Design the carrier for a walking robot's power pack, about 0.3 kg with its boards. x runs up from the hip axis, y left from the middle; the carrier's front face is the height datum.

- Four M3 spacers: x 82 and 124, y ±25.5.
- Two fuel cell stacks, screwed from the front with M2: x 12 and 46, y ±11 and ±35. Their length varies by 0.7 mm either way; they breathe from below.
- M2 screws from behind, with no room for nuts: x 83.5 and 122.5, y ±11 and ±40; x 52.5 and 67.5, y ±31; x 77 and 129, y ±46.
- Leads come through round x 103, y 0, and a plug 8 mm across at x 67, y 41.
- A slide switch (x 60, y 37.5, M2 at 15 mm along x) and a 4 mm socket (x 54, y 46) face backward, their seat 28 mm up, clear of the boards.

Thighs swing below x 3; arms pass outside y 60. Ten a year.

Everything but the switch and socket sits on one plane, so this is a plate, 129 by 100 mm, from x 4 to 133. I choose 5052-H32 in 2 mm: tapped M2 holes then have 2 / 0.4 = five turns of thread, and no nuts are needed. It is laser cut, bent, tapped and anodised.

The seat for switch and socket is a 22 mm wide tab on the left edge, folded up and then over toward the middle. That saves a bracket and its screws. It reaches out to y 54, inside the arms' path.

The stacks' holes are slots 3.6 mm long and 2.2 wide, which gives an M2 screw the 0.7 mm it needs each way. Windows of 25 by 34 mm open under the stacks for air. The leads get a 48 by 15 mm window with rounded corners for a grommet, and the plug a 9 mm hole. Further windows take out weight.

CAD program (build123d, mm):

```python
"""Back plate. Carries the stacks and the boards; a tab on its left is folded up and over into the panel of switch and serial socket.

z runs from the hip axis to the robot's back, so the plate's front face, the height datum, lies at z = 24.2."""

from build123d import *

SHEET, BACK_T = 1.2, 2
M2_CLEAR = 2.2
M3_CLEAR = 3.4
SQUARE = 8
ROWS = (10, 10 + SQUARE, 10 + 2 * SQUARE)  # screw rows of the robot's limbs; here they only help to set the plate's z
HIGH_SEAT = ROWS[1] + SQUARE / 2
TORSO_HALF = 50
FRONT_Z = -HIGH_SEAT  # inner face of the torso's front frame, 46.2 in front of this plate
FRAME_GAP = 35
BACK_GAP = 10
REAR_Z = FRONT_Z + FRAME_GAP
BACK_Z = REAR_Z + SHEET + BACK_GAP
POST_X, POST_Y = (82, 124), 25.5
POSTS = [(x, side * POST_Y) for x in POST_X for side in (1, -1)]
BACK_LOW, BACK_TOP = 4, 133
CABLE_WINDOW = (48, 15)
WINDOW_R = 5
BACK_LIGHTENING = ((29, 23, 25, 34), (61, 14, 20, 24), (103, 28, 30, 32))  # x, y, length, width
CELLS = 12
STACK_X = 10
STACK_Y = 23
PLATE_T = 4
PLATE_FOOT_PITCH = 24
STACK_SLOT = 3.6
SEPARATOR_T = 0.2
FOIL = 0.5
CATHODE_T, MEMBRANE_T, ANODE_T, INSULATOR_T = 1.4, 0.1, 0.6, 0.8  # the layers are rigid carbon paper, 80% pores, to 0.03
CELL_T = CATHODE_T + MEMBRANE_T + ANODE_T
FIRST_CELL = PLATE_T + INSULATOR_T + FOIL
STACK_L = 2 * FIRST_CELL + CELLS * CELL_T + (CELLS - 1) * SEPARATOR_T
COVER_X = 103
COVER_SCREWS = [(COVER_X + a * 26, b * 46) for a in (1, -1) for b in (1, -1)]
CONTROLLER_HOLES = (39, 29)
CONTROLLER_Y = POST_Y
CONVERTER_HOLES = (15, 62)
CONVERTER_X = 60
PANEL_X, PANEL_W, PANEL_RISE, PANEL_EDGE = 60, 22, 30, 33
SWITCH_Y = 37.5
SWITCH_PITCH = 15
SWITCH_SLOT = (8, 4.5)
JACK_AT = (54, 46)
JACK_D = 4
LEAD_HOLE, LEAD_HOLE_D = (67, 41), 9  # passes the serial lead's plug
FROM_EDGE = (Align.MIN, Align.CENTER)


def grid(dx, dy, x=0, y=0):
    """The four corners of a screw pattern."""
    return [(x + a * dx / 2, y + b * dy / 2) for a in (1, -1) for b in (1, -1)]


def fold(edge, width, angle=90, sheet=SHEET):
    """Adds a bend, and gives the plane of the flange beyond it. edge lies on the sheet's underside, x outward; a positive angle folds up."""
    axis = Axis(edge.origin + edge.z_dir * (2 * sheet if angle > 0 else -sheet), edge.y_dir * (-1 if angle > 0 else 1))
    section = Plane(edge.origin + edge.z_dir * sheet / 2, edge.y_dir, edge.x_dir) * Face.make_rect(width, sheet)
    revolve(section, axis, abs(angle))
    return Plane(edge.origin + (edge.origin - axis.position).rotate(Axis((0, 0, 0), axis.direction), abs(angle)) - (edge.origin - axis.position),
                 *(way.rotate(Axis((0, 0, 0), axis.direction), abs(angle)) for way in (edge.x_dir, edge.z_dir)))


def edge_of(plane, x, y=0, turn=0):
    """A place on a sheet's edge, looking outward at that angle."""
    return Plane(plane.location * Location((x, y, 0), (0, 0, turn)))


def round_corners(sketch, radius, axis=Axis.X, group=-1):
    """Rounds the corners at one end of a sketch."""
    fillet(sketch.vertices().group_by(axis)[group], radius)


STACK_FEET = [(STACK_X + along, side * STACK_Y + across * PLATE_FOOT_PITCH / 2)
              for side in (1, -1) for along in (PLATE_T / 2, STACK_L - PLATE_T / 2) for across in (1, -1)]
BOARD_POSTS = [*grid(*CONTROLLER_HOLES, COVER_X, CONTROLLER_Y), *grid(*CONTROLLER_HOLES, COVER_X, -CONTROLLER_Y), *grid(*CONVERTER_HOLES, CONVERTER_X)]

base, tab_h = Plane.XY.offset(BACK_Z), PANEL_RISE - 4 * BACK_T
with BuildPart() as plate:
    with BuildSketch(base):
        with Locations((BACK_LOW, 0)):
            RectangleRounded(BACK_TOP - BACK_LOW, 2 * TORSO_HALF, 2, align=FROM_EDGE)
        with Locations((COVER_X, 0)):
            RectangleRounded(*CABLE_WINDOW, WINDOW_R, mode=Mode.SUBTRACT)
        with Locations(POSTS):
            Circle(M3_CLEAR / 2, mode=Mode.SUBTRACT)
        with Locations(LEAD_HOLE):
            Circle(LEAD_HOLE_D / 2, mode=Mode.SUBTRACT)
        with Locations(STACK_FEET):
            SlotOverall(STACK_SLOT, M2_CLEAR, mode=Mode.SUBTRACT)
        with Locations(BOARD_POSTS + COVER_SCREWS):
            Circle(1, mode=Mode.SUBTRACT)
        for x, y, length, width in BACK_LIGHTENING:
            with Locations((x, y), (x, -y)):
                RectangleRounded(length, width, 4, mode=Mode.SUBTRACT)
    extrude(amount=BACK_T)
    tab = fold(edge_of(base, PANEL_X, TORSO_HALF, 90), PANEL_W, sheet=BACK_T)
    with BuildSketch(tab):
        Rectangle(tab_h, PANEL_W, align=FROM_EDGE)
    extrude(amount=BACK_T)
    with BuildSketch(fold(edge_of(tab, tab_h), PANEL_W, sheet=BACK_T)) as panel:
        Rectangle(TORSO_HALF - PANEL_EDGE, PANEL_W, align=FROM_EDGE)
        round_corners(panel, 2)
        with Locations((TORSO_HALF - SWITCH_Y, 0)):
            RectangleRounded(*SWITCH_SLOT[::-1], 1, mode=Mode.SUBTRACT)
            with GridLocations(0, SWITCH_PITCH, 1, 2):
                Circle(M2_CLEAR / 2, mode=Mode.SUBTRACT)
        with Locations((TORSO_HALF - JACK_AT[1], PANEL_X - JACK_AT[0])):
            Circle(JACK_D / 2 + 0.1, mode=Mode.SUBTRACT)
    extrude(amount=BACK_T)

result = plate.part
```
